Inside each arm of a greeting robot, one member carries the load from tip to shoulder. Design it; 400 are needed yearly.

From the shoulder axis, x runs to the tip. The shoulder's flange is 35 mm across, with four M4 threads at 12.5 mm radius, 45 degrees off x, and a 10 mm cable hole. The plastic cap locates on the member with 8 mm spigots at x = -36, 70, 190 and 300, and its bosses rest 5 mm above the flange's face. Two LED strips, 290 long and 5 wide, need straight edges to stick to, facing outward.

Inside the cap there is a half-width of 53 mm at the axis and 28 mm at x = 310. A visitor may pull the arm away from the body with 100 N at x = 310.

The pull bends the member across its thin direction, most strongly near the shoulder, so it tapers. I draw a 34 mm radius round the axis and 10 mm round x = 300, joined by tangents. The tangents are 299 mm long, enough for the 290 mm strips. A short taper the other way reaches the spigot at x = -36.

Thickness is 5 mm, to suit the bosses and the strips' width. The worst section runs through the two shoulder screws nearer the tip, at x = 8.8, where 57.8 mm of width remains. Stress there is 100 × 301 / 241 = 125 MPa. 6061-T6 yields at about twice that.

All features go straight through: four spigot holes, four 4.5 mm screw holes and the 10 mm cable hole. A laser cuts the piece from flat plate with no bending or machining.

The part in OpenSCAD (millimetres):

```openscad
// Arm spine.

$fn = 96;

SPINE_T = 5;
ARM_SCREWS = [-36, 70, 190, 300];
SPINE_R = 34;
SPINE_END_R = 10;
SPIGOT_D = 8;

shoulder_bore = 10;  // the cable hole at the shaft's ends
shoulder_hub_screw_r = 12.5;

CLEAR_4 = 4.5;

// Two rounds on the x axis, and their tangents.
module tapered(top_r, tip_r, length) {
    hull() {
        circle(r = top_r);
        translate([length, 0]) circle(r = tip_r);
    }
}

linear_extrude(SPINE_T)
difference() {
    union() {
        tapered(SPINE_R, SPINE_END_R, ARM_SCREWS[3]);
        tapered(SPINE_R, SPINE_END_R, ARM_SCREWS[0]);
    }
    for (x = ARM_SCREWS)
        translate([x, 0]) circle(d = SPIGOT_D + 0.3);
    for (angle = [45 : 90 : 315])
        rotate(angle) translate([shoulder_hub_screw_r, 0]) circle(d = CLEAR_4);
    circle(d = shoulder_bore);
}
```
